The idler roller of a belt conveyor turns on a fixed axle, and 20 such axles are needed a year. Measured from the axle's middle, two ball bearings of 12 mm bore sit between 145 and 151 mm on each side, and beyond them stand end blocks with inner faces at 152.75 mm; each block has a blind pocket 10.2 mm high and 28 mm long, closed at 169.5 mm, in which the axle must slide without turning. An M5 screw at 164 mm draws each end along its pocket to tension the belt, which loads each bearing with 240 N, and the bearings accept 10 arc minutes of tilt.

The bearings want a 12 mm shaft, so I take ground C45 bar of that size, sawn to 338. Only the ends are machined.

Flats 10 across start at 152.5 and run to the ends. They slide in the pockets and stop the axle turning. The full round behind them cannot enter, so the shoulders also locate the axle lengthwise, with 0.25 of play a side. An M5 thread runs through each end at 164, parallel to the flats, and the tension screw pulls directly on it.

Each bearing sits 16 inside its screw, so the bar between the bearings carries 240 x 16 = 3,840 N mm. That is only 23 MPa. Tilt decides: 3,840 x 296 / (2 x 210,000 x 1,018) = 0.0027 rad, or 9 arc minutes. This is just inside the limit, so the belt must not be drawn tighter.

The model, in CadQuery:

```python
"""Idler axle."""

import cadquery as cq

LEG_PITCH = (662, 328)
SIDE_RAIL = (22.5, 45)
SIDE_Y = LEG_PITCH[1] / 2
SIDE_IN = SIDE_Y - SIDE_RAIL[0] / 2
BEARING = (12, 24, 6)
AXLE_FLATS = 10
AXLE_END = 169
AXLE_SHOULDER = SIDE_IN - 0.25

d = BEARING[0]
axle = cq.Workplane("XY").circle(d / 2).extrude(AXLE_END, both=True)

flats = (
    cq.Workplane("YZ")
    .rarray(AXLE_FLATS / 2 + d, AXLE_SHOULDER + AXLE_END, 2, 2)
    .rect(d - AXLE_FLATS / 2, AXLE_END - AXLE_SHOULDER)
    .extrude(d, both=True)
)
holes = (
    cq.Workplane("YZ")
    .pushPoints([(0, -SIDE_Y), (0, SIDE_Y)])
    .circle(5 / 2)
    .extrude(d, both=True)
)

result = axle.cut(flats).cut(holes)
```
